This cap closes the right end of a 12 mm air cylinder at up to 8 bar, carries the end stop, and holds the slide to its foot bracket. Positions are from the bore axis, y rearward and z up, on the barrel's end face. M4 screws go into the barrel at (-7.7, 5.8) and (7.7, -5.8), and a 3 mm dowel at (-5, -9.5). An M8x1 shock absorber screws through at (9.5, 15.5). The bracket takes M4 screws at (-11, -8.5) and (11, 6) in the outer face, and 2 mm pins at (-11, 0), (11, 0), (-1.5, -9.2) and (-1.5, 11.8).

M5 fittings in the front and outer faces feed the bore. One in the rear face must reach only a 3 mm air passage at (10.5, 0). A sealing band's tail, 5.4 wide, stands 2.6 out of the barrel, 6 to 8.5 from the axis and 40° rearward of upright. The cap may be up to 35 wide, and tools sweep past at z 24. We make 1,500 a year.

Four of its six faces have drilled holes, so the cap is milled from 6061-T6 bar and anodised. It is 16 long, 30 wide and 34.5 high, which leaves its top 3 mm below the tools.

A spigot, 11.8 across and 8 long, centres it in the bore. The O-ring sits on a 9.5 mm root; the gland is 1.25 deep in the 12 mm bore, so a 1.5 cord is squeezed by 0.25. A second ring, in a 0.75 deep recess with a 1 mm cord, seals the air passage on the face.

The front and outer ports meet a 3 mm hole through the spigot. The rear port's drilling stops 4.5 short of the axis, so it never reaches the bore. A 2 mm hole slants at 30° from the passage to that port's inner end, away from the fitting's thread.

A curved pocket 4 deep takes the band's tail. The absorber's thread uses the full 16 mm.

CAD program (CadQuery, mm):

```python
"""Right cap. Its rear port ends blind, and reaches only the barrel's passage.
The inner face lies on x = 0; z counts from the cap's underside, 13.5 below the bore axis."""

import math
import cadquery as cq

bore_z = 13.5
slot_angle = 40  # the band's slot in the barrel leans rearward from upright
passage_y = 10.5
cap_screws = [(-7.7, bore_z + 5.8), (7.7, bore_z - 5.8)]
dowel_d = 3
dowel_at = (-5, 4)
dowel_depth = 4.5
dowel_core_d = 2.8
dowel_core_depth = 5.1
dowel_press = 0.02
edge_break = 0.3
cap_l, cap_w, cap_h, cap_r, cap_break = 16, 30, 34.5, 1, 0.4
cap_bore_d, cap_bore_depth, cap_screw_hole = 8, 4.2, 4.5
port_thread_l, port_depth = 6.4, 8  # M5 air ports
mount_holes, mount_thread_l = [(-11, 5), (11, 19.5)], 6  # M4, for foot brackets
pin_holes, pin_hole_d, pin_hole_depth = [(-11, bore_z), (11, bore_z), (-1.5, 4.3), (-1.5, 25.3)], 2, 3
spigot_d, spigot_l, spigot_lead = 11.8, 8, 0.4
tail_room_r, tail_room_w, tail_room_angle, tail_room_depth = 7.55, 3.2, 24, 4  # for the band's tail
ring_bore = 9.5
ring_x = 5.9
ring_groove_w = 2
small_ring_bore, small_ring_cord, small_ring_depth = 3, 1, 0.75
gallery_d, inlet_d, link_d, link_angle, link_l, stub_depth = 2.5, 3, 2, 30, 9.5, 10.5
absorber_y, absorber_z, absorber_d, absorber_pitch = 9.5, 29, 8, 1
nose_pitch = 0.75
THREAD = {2: (0.4, 1.6), 2.5: (0.45, 2.05), 3: (0.5, 2.5), 4: (0.7, 3.3), 5: (0.8, 4.2), 6: (nose_pitch, 5.2), 8: (absorber_pitch, 7)}


def tan(degrees):
    return math.tan(math.radians(degrees))


def polar(radius, degrees):
    return radius * math.cos(math.radians(degrees)), radius * math.sin(math.radians(degrees))


def facing(at, normal):
    return cq.Workplane(cq.Plane(origin=at, normal=normal))


def drill_depth(d, length):
    """How deep the core hole under a blind thread goes."""
    return round(length + 1.6 * THREAD[d][0] + 0.05, 1)


def tapped(wp, d, length, depth=None):
    """A blind thread and its core hole at each point on the stack."""
    return wp.cboreHole(THREAD[d][1], d, length, depth or drill_depth(d, length))


def link_way():
    """The slanted drilling from the barrel's passage to the right cap's rear port."""
    return math.cos(math.radians(link_angle)), -math.sin(math.radians(link_angle)), 0


def tail_room():
    """A short arc round the spigot."""
    middle = 90 - slot_angle
    start, end = middle - tail_room_angle, middle + tail_room_angle
    half_w = tail_room_w / 2
    inner, outer = tail_room_r - half_w, tail_room_r + half_w
    start_y, start_z = polar(tail_room_r, start)
    end_y, end_z = polar(tail_room_r, end)
    start_dy, start_dz = polar(half_w, start - 90)
    end_dy, end_dz = polar(half_w, end + 90)
    return (
        cq.Workplane("YZ", origin=(0, 0, bore_z))
        .moveTo(*polar(outer, start))
        .threePointArc(polar(outer, middle), polar(outer, end))
        .threePointArc((end_y + end_dy, end_z + end_dz), polar(inner, end))
        .threePointArc(polar(inner, middle), polar(inner, start))
        .threePointArc((start_y + start_dy, start_z + start_dz), polar(outer, start))
        .close()
        .extrude(tail_room_depth)
    )


rear_depth = stub_depth

r, root = spigot_d / 2, ring_bore / 2
near, far = -ring_x + ring_groove_w / 2, -ring_x - ring_groove_w / 2
spigot = (
    cq.Workplane("XY", origin=(0, 0, bore_z))
    .polyline([(0, 0), (0, r), (near, r), (near, root), (far, root), (far, r), (spigot_lead - spigot_l, r), (-spigot_l, r - spigot_lead), (-spigot_l, 0)])
    .close()
    .revolve(360, (0, 0, 0), (1, 0, 0))
)
part = (
    cq.Workplane("YZ", origin=(0, 0, cap_h / 2))
    .rect(cap_w, cap_h)
    .extrude(cap_l)
    .edges("|X")
    .fillet(cap_r)
    .faces(">X")
    .chamfer(cap_break)
    .union(spigot)
    .cut(tail_room())
)

# outer face
part = (
    part.copyWorkplane(cq.Workplane("YZ", origin=(cap_l, 0, 0)))
    .pushPoints(cap_screws)
    .hole(cap_screw_hole, cap_l)
    .pushPoints(cap_screws)
    .cskHole(cap_bore_d, cap_bore_d + 2 * edge_break, 90, cap_bore_depth)
    .pushPoints(pin_holes)
    .hole(pin_hole_d, pin_hole_depth)
    .pushPoints([(absorber_y, absorber_z)])
    .hole(absorber_d, cap_l)
    .pushPoints([(0, bore_z)])
    .hole(inlet_d, cap_l + spigot_l)
)
part = tapped(part.pushPoints(mount_holes), 4, mount_thread_l)
part = tapped(part.pushPoints([(0, bore_z)]), 5, port_thread_l, port_depth)

# side ports
for side, depth in ((-1, cap_w / 2), (1, rear_depth)):
    port = facing((cap_l / 2, side * cap_w / 2, bore_z), (0, side, 0))
    part = tapped(part.copyWorkplane(port).pushPoints([(0, 0)]), 5, port_thread_l, port_depth)
    part = part.pushPoints([(0, 0)]).hole(gallery_d, depth)

# inner face
dowel_y, dowel_z = dowel_at
press_d = dowel_d - dowel_press
part = (
    part.copyWorkplane(cq.Workplane("ZY"))
    .pushPoints([(dowel_z, dowel_y)])
    .cskHole(press_d, press_d + 2 * edge_break, 90, dowel_depth)
    .pushPoints([(dowel_z, dowel_y)])
    .hole(dowel_core_d, dowel_core_depth)
    .pushPoints([(bore_z, passage_y)])
    .hole(small_ring_bore + 2 * small_ring_cord, small_ring_depth)
)
link = facing((0, passage_y + small_ring_depth * tan(link_angle), bore_z), cq.Vector(*link_way()) * -1)
part = part.copyWorkplane(link).pushPoints([(0, 0)]).hole(link_d, link_l)

result = part
```
